A strapped-on 250 g battery rides on this deck of a 7-inch quadcopter and presses down with up to 25 N, centred 40 mm behind the frame's centre. Six M3 standoffs carry the deck at (±9, 28), (±11.2, -29) and (±9, -87.5), x right and y forward from that centre. From y 22.2 forward, two upright cage plates with inner faces at x ±14 rise past it. A soft antenna holder rises behind the tail on the centre line, from y -88.7 back. The battery's lead has to be held at the tail, and no screw head may press into the pack, which lies on a 1 mm pad. Propellers sweep to within 34 mm of the centre line. Make 400 a year.

The pack's load sits between the middle and tail standoffs, 58.5 mm apart, and makes a moment of 223 N mm. Phenolic laminate 2 mm thick, with about 15 mm of width left beside the windows, carries that at 22 MPa. The plate is routed, and three pairs of windows take out weight on either side of a centre rib.

Six countersinks, 1.3 mm deep, keep the screw heads to 0.2 mm above the face, well under the pad's 1 mm.

The nose is 27.8 mm wide, 0.1 mm clear of each cage plate, with corner reliefs where it steps out behind them. Near the tail a notch on each side, 4.6 mm long and 3.6 mm deep, seats a 2.5 mm cable tie. Looped round the deck there, the tie holds the battery lead down; the notches are open to the side and would not hold it alone. The tail edge is hollow between its two screws, which leaves room for the antenna holder. Small spikes stand out on the sides.

The model, in CadQuery:

```python
"""Top plate."""

import math
import cadquery as cq

M3_SINK = 6
SUNK_HOLE_D = 3.4
PLATE_T = 2
INNER_R = 1.2  # the least inside corner of a window
RELIEF_R = 1.1  # reliefs in the inside corners where the nose steps out
PLAY = 0.1  # between the nose and each cage plate; twice this behind the cage plates


def both_sides(*points):
    return [(side * x, y) for x, y in points for side in (1, -1)]


def around(centre, radius):
    """A corner of an outline that goes round a boss."""
    return (*centre, -radius)


FRONT_POST, MIDDLE_POST, TAIL_POST = (9, 28), (11.2, -29), (9, -87.5)
DECK_POSTS = both_sides(FRONT_POST, MIDDLE_POST, TAIL_POST)
CAGE_WIDTH = 28  # between the inner faces of the cage plates
CAGE_IN = CAGE_WIDTH / 2
CAGE_REAR_Y = 22.2
TAIL_R = 4.2
TOP = [
    (CAGE_IN - PLAY, 32.8, 1), (CAGE_IN - PLAY, CAGE_REAR_Y - 2 * PLAY, 0), (16.3, CAGE_REAR_Y - 2 * PLAY, 0.5), (16.3, 19, 1.5), (14, 15.8, 4),
    (16.3, 2.2, 2), (19.5, -2.5, 0.5), (16.2, -6, 2), (16.2, -31.5, 3), (19, -35.3, 0.5), (14.8, -40.5, 8), (11.6, -78.6, 0.6),
    (8, -78.6, 2), (8, -83.2, 2), (11.6, -83.2, 0.5), around(TAIL_POST, TAIL_R), (0, -86, 8)]
TOP_WINDOWS = [
    [(2.9, -13.3, 1.5), (11.2, -8, INNER_R), (11.2, -23.8, INNER_R), (6.7, -26.3, INNER_R), (2.9, -23.8, 1.5)],
    [(2.7, -30.3, INNER_R), (6.2, -30.3, INNER_R), (7.8, -33.6, 3), (11.8, -35.3, INNER_R), (9.3, -45, INNER_R), (2.7, -40, 1.5)],
    [(2.5, -45.3, INNER_R), (9, -49.5, 1.5), (7.3, -67, INNER_R), (2.5, -67, INNER_R)]]


def outline(corners):
    """A closed wire from its corners, each rounded by its own radius; its edges run tangent onto the bosses."""
    following = corners[1:] + corners[:1]
    hand = math.copysign(1, sum(b[0] * a[1] - a[0] * b[1] for a, b in zip(corners, following)))
    legs = []
    for a, b in zip(corners, following):
        start, end, start_r, end_r = cq.Vector(a[:2]), cq.Vector(b[:2]), max(-a[2], 0), max(-b[2], 0)
        along = end - start
        angle = math.atan2(along.y, along.x) + hand * math.acos((start_r - end_r) / along.Length)
        out = cq.Vector(math.cos(angle), math.sin(angle))
        legs.append((start + out * start_r, end + out * end_r))

    bends = []  # where each corner's arc starts and ends
    for (_, _, radius), before, leg in zip(corners, legs[-1:] + legs, legs):
        arrive, leave = before[1], leg[0]
        if radius > 0:
            inward = (before[1] - before[0]).normalized()
            onward = (leg[1] - leg[0]).normalized()
            trim = radius * math.tan(inward.getAngle(onward) / 2)
            arrive, leave = arrive - inward * trim, leave + onward * trim
        bends.append((arrive, leave, radius))

    first = bends[0][1]
    path = cq.Workplane("XY").moveTo(first.x, first.y)
    for arrive, leave, radius in bends[1:] + bends[:1]:
        path = path.lineTo(arrive.x, arrive.y)
        if radius:
            path = path.tangentArcPoint((leave.x, leave.y), relative=False)
    return path.close().val()


def mirrored(corners):
    return [(-x, y, radius) for x, y, radius in reversed(corners) if x]


def symmetric(half):
    return outline(half + mirrored(half))


def pairs(windows):
    return [outline(side) for window in windows for side in (window, mirrored(window))]


profile = (
    cq.Sketch()
    .face(symmetric(TOP))
    .push(both_sides((CAGE_IN - PLAY, CAGE_REAR_Y - 2 * PLAY + RELIEF_R)))
    .circle(RELIEF_R, mode="s")
    .reset()
)
for window in pairs(TOP_WINDOWS):
    profile = profile.face(window, mode="s")

plate = (
    cq.Workplane("XY")
    .placeSketch(profile)
    .extrude(PLATE_T)
    .faces(">Z")
    .workplane(origin=(0, 0, PLATE_T))
    .pushPoints(DECK_POSTS)
    .cskHole(SUNK_HOLE_D, M3_SINK, 90)
)

result = plate
```
